- Turns with a robot's slewing body and meets a fixed rubber pad 161° to either side of straight ahead.
- Datum: a horizontal plane 49 above the fixed base, at 333 from the slewing axis.
- Above it, the slewing body has a pocket 52 x 160, with corners of 10, centred 17 nearer the axis; its floor is 36 up and has two M16 threads at ±60.
- The pads stand opposite, at the same radius, 88 long. Their faces are vertical planes 78 to each side of the line from the axis through their post, and reach from 4 to 48 below the datum.
- A fixed flange of 285 radius stands close inside.
- Load: 215 kN expected, 285 at most, sideways; rare.
- Needed: 200 a year. Dusty hall.

The blow is sideways, so it should go through a key and not through screws. I mill key and lug from one block of C45. The key fills the pocket with 0.04 of play; two M16, with heads sunk 17 into it, pull it up from below on both sides of the lug.

At 161° the block stands 19° from the post's line. Its flanks therefore close by 19° each toward the axis, and meet the pad flat. The lug is 92 wide outside and 82 long. That puts its inner edge at 292, clear of the flange by 7. It is 44 deep, and runs 5 above the base.

The neck between lug and key is the weak section. With the force 24 below it, I get about 270 MPa at 215 kN and 355 at 285. The second is past the yield of plain C45, so the block is inspected after a full-speed stop. Tumbling breaks its edges, and it is blackened.

The part in build123d (millimetres):

```python
"""Stop block."""

import math
from collections import namedtuple
from build123d import *

J1_RANGE = 160
LEAD_IN = 1
EDGE_BREAK = 0.5
PLAY = 0.04
Thread = namedtuple("Thread", "pitch pilot clear head key seat")
METRIC = {3: Thread(0.5, 2.5, 3.4, 5.5, 2.5, 6.5), 4: Thread(0.7, 3.3, 4.5, 7, 3, 8), 6: Thread(1, 5, 6.6, 10, 5, 11),
          8: Thread(1.25, 6.8, 9, 13, 6, 15), 10: Thread(1.5, 8.5, 11, 16, 8, 18), 12: Thread(1.75, 10.2, 13.5, 18, 10, 20),
          16: Thread(2, 14, 17.5, 24, 14, 26), 20: Thread(2.5, 17.5, 22, 30, 17, 33)}  # ISO 261, 273 and 4762
SLOT_RUN = 2  # a pilot or a first dowel locates a piece; the dowel that clocks it stands in a slot toward that, so much longer than wide
STOP_L = 82
STOP_W = 92
STOP_H = 44
STOP_KEY = (52, 160, 36)
STOP_KEY_X = -17
STOP_SCREW_Y = 60
STOP_FLANK = 179 - J1_RANGE  # the block narrows toward the axis, so that its flanks meet the pads flat
CORD = 3
X, Y, Z = Vector(1, 0, 0), Vector(0, 1, 0), Vector(0, 0, 1)
SIDES = (-1, 1)  # right, left


def outline(circles, inset=0):
    """The face inside a belt of lines and arcs round the circles."""
    rings = [(Vector(x, y), r - inset) for x, y, r in circles]
    spans = []
    for (a, ra), (b, rb) in zip(rings, rings[1:] + rings[:1]):
        way = (b - a).normalized().rotate(Axis.Z, math.degrees(math.asin((ra - rb) / (b - a).length)))
        spans.append((a + way.cross(Z) * ra, b + way.cross(Z) * rb, way))
    with BuildSketch() as sketch:
        with BuildLine():
            for (start, end, way), following in zip(spans, spans[1:] + spans[:1]):
                Line(start, end)
                TangentArc(end, following[0], tangent=way)
        make_face()
    face = sketch.face()
    return face if face.normal_at().Z > 0 else -face


def oblong(width, height, radius, x=0, y=0):
    return [(x + u * (width / 2 - radius), y + v * (height / 2 - radius), radius) for u, v in ((-1, -1), (1, -1), (1, 1), (-1, 1))]


def on(at, out):
    """The plane at a point, with its normal out of the metal."""
    return Plane(at, x_dir=Y if abs(out.X) > 1e-6 else X, z_dir=out)


def turned(profile):
    """A profile of (diameter, z) revolved about z."""
    with BuildPart() as body:
        with BuildSketch(Plane.XZ):
            with BuildLine():
                Polyline([(d / 2, z) for d, z in profile], close=True)
            make_face()
        revolve(axis=Axis.Z)
    return body.part


Holes = namedtuple("Holes", "name at out d depth through thread thread_depth seat seat_depth reamed pitch", defaults=(False, 0, 0, 0, 0, False, 0))
Bore = namedtuple("Bore", "name at out d depth through", defaults=(False,))
Groove = namedtuple("Groove", "name at out bore")
DowelSlot = namedtuple("DowelSlot", "name at out along d depth")


def clear(name, at, out, size, depth, sunk=0):
    return Holes(name, at, out, METRIC[size].clear, depth, True, seat=METRIC[size].seat if sunk else 0, seat_depth=sunk)


def face_groove(bore, z, down):
    """A face groove for an O-ring, squeezed by a fifth."""
    return turned([(bore - 1, z), (bore + 2 * CORD + 1, z), (bore + 2 * CORD + 1, z - down * 0.8 * CORD), (bore - 1, z - down * 0.8 * CORD)])


def dowel_slot(d, depth):
    """A slot along x that a dowel slips into."""
    with BuildPart() as slot:
        for mouth, length, taper in ((0, depth, 0), (EDGE_BREAK, EDGE_BREAK, 45)):
            with BuildSketch():
                SlotCenterToCenter(SLOT_RUN, d + PLAY + 2 * mouth)
            extrude(amount=-length, taper=taper)
    return slot.part


def machine(*features):
    """Cuts bores and slots, each with its lead-in, grooves and rows of holes into the part that is being built."""
    holes = []
    for f in features:
        if isinstance(f, Bore):
            mouth, end = f.d + 2 * LEAD_IN, -f.depth - f.through
            add(turned([(0, 0), (mouth, 0), (f.d, -LEAD_IN), (f.d, end), (0, end)]).moved(on(f.at, f.out).location), mode=Mode.SUBTRACT, clean=False)
            continue
        if isinstance(f, Groove):
            add(face_groove(f.bore, 0, 1).moved(on(f.at, f.out).location), mode=Mode.SUBTRACT)
            continue
        if isinstance(f, DowelSlot):
            holes.append(dowel_slot(f.d, f.depth).moved(Plane(f.at, x_dir=f.along, z_dir=f.out).location))
            continue
        profile, z = [(0, 0)], 0
        for d, depth in ((f.seat, f.seat_depth), (f.thread, f.thread_depth), (f.d, f.depth)):
            if d and -depth < z:
                profile, z = profile + [(d, z), (d, -depth)], -depth
        hole = turned(profile + [(0, z)])
        holes += [hole.moved(on(p, f.out).location) for p in f.at]
    if holes:
        add(holes, mode=Mode.SUBTRACT)


STOP_KEY_PLAN = oblong(STOP_KEY[0] - PLAY, STOP_KEY[1] - PLAY, 11, STOP_KEY_X)
STOP_FEATURES = [clear("stop screws", [(STOP_KEY_X, s * STOP_SCREW_Y, 0) for s in SIDES], -Z, 16, STOP_KEY[2], 17)]

with BuildPart() as block:
    with BuildSketch():
        Trapezoid(STOP_W, STOP_L, 90 - STOP_FLANK, rotation=90)
    extrude(amount=-STOP_H)
    extrude(outline(STOP_KEY_PLAN), amount=STOP_KEY[2])
    machine(*STOP_FEATURES)

result = block.part
```
